In the mouth of a fire nozzle, something must turn the water outward into a thin sheet at 45 degrees. It sits on a central stem whose shoulder, 12 mm across, is zero, with the jet forward. The stem is 8 mm in diameter up to 23 mm, then M6 up to 34 mm, and takes a washer and nut. Around it the nozzle's throat is 42 mm across up to 7 mm, then opens at 45 degrees to 66 mm across at 19 mm. The narrowest gap should be about 580 mm², to pass 20 l/s at 0.6 MPa. Pressure reaches 1.0 MPa, so up to 1.4 kN pushes the piece off its stem. It meets water and foam, it must be possible to hold it while the nut is tightened, and we need 300 a year.

The gap decides the shape. A cone parallel to the nozzle's lip and 6.8 mm further forward leaves 6.8 × sin 45° = 4.8 mm square to the flow. At a mean diameter of 38.6 mm that makes 583 mm².

The cone starts at 14.4 mm across, enough to cover the stem's shoulder, and grows to a 50 mm rim, which has a 4 mm radius.

The piece is 26 mm long, 3 mm more than the plain part of the stem, so the nut clamps it and not the stem's step. The 8.1 mm bore centres it. At 1.4 kN the M6 thread carries 1,400/20 = 70 MPa.

A 26 mm boss on the front has two flats, 20 mm apart, for a spanner. It is turned from 6061-T6 and anodised, with the flats milled.

The part in CadQuery (millimetres):

```python
"""Baffle. z runs forward along the jet, and the stem's shoulder, the brief's zero, is at z = 245."""

import math
import cadquery as cq

BAFFLE_D, BAFFLE_FACE, BAFFLE_BOSS_D, BAFFLE_BOSS_TOP, BAFFLE_FLATS = 50, 266, 26, 271, 20
THROAT_D = 42
THROAT_END = 252
BAFFLE_LIFT = 6.8
BAFFLE_BACK = 245
STEM_END_D = 8
RIM_R = 4
CHAMFER = 0.5


def baffle_cone(z):
    return THROAT_D + 2 * (z - THROAT_END - BAFFLE_LIFT)


BAFFLE_RIM = THROAT_END + BAFFLE_LIFT + (BAFFLE_D - THROAT_D) / 2

bore_r = (STEM_END_D + 0.1) / 2
rim_r = BAFFLE_D / 2
boss_r = BAFFLE_BOSS_D / 2
leg = RIM_R * math.tan(math.radians(45 / 2))  # from the rim's corner to the ends of its radius

baffle = (
    cq.Workplane("XZ")
    .moveTo(bore_r, BAFFLE_BACK)
    .lineTo(baffle_cone(BAFFLE_BACK) / 2, BAFFLE_BACK)
    .lineTo(rim_r - leg * math.sqrt(0.5), BAFFLE_RIM - leg * math.sqrt(0.5))
    .tangentArcPoint((rim_r, BAFFLE_RIM + leg), relative=False)
    .lineTo(rim_r, BAFFLE_FACE - CHAMFER)
    .lineTo(rim_r - CHAMFER, BAFFLE_FACE)
    .lineTo(boss_r, BAFFLE_FACE)
    .lineTo(boss_r, BAFFLE_BOSS_TOP - CHAMFER)
    .lineTo(boss_r - CHAMFER, BAFFLE_BOSS_TOP)
    .lineTo(bore_r, BAFFLE_BOSS_TOP)
    .close()
    .revolve(360, (0, 0, 0), (0, 1, 0))
)

# the flats on the boss
flat_y = (BAFFLE_FLATS + BAFFLE_BOSS_D) / 2
flats = (
    cq.Workplane("XY", origin=(0, 0, BAFFLE_FACE))
    .pushPoints([(0, -flat_y), (0, flat_y)])
    .rect(2 * BAFFLE_BOSS_D, BAFFLE_BOSS_D)
    .extrude(BAFFLE_BOSS_TOP - BAFFLE_FACE)
)

result = baffle.cut(flats)
```
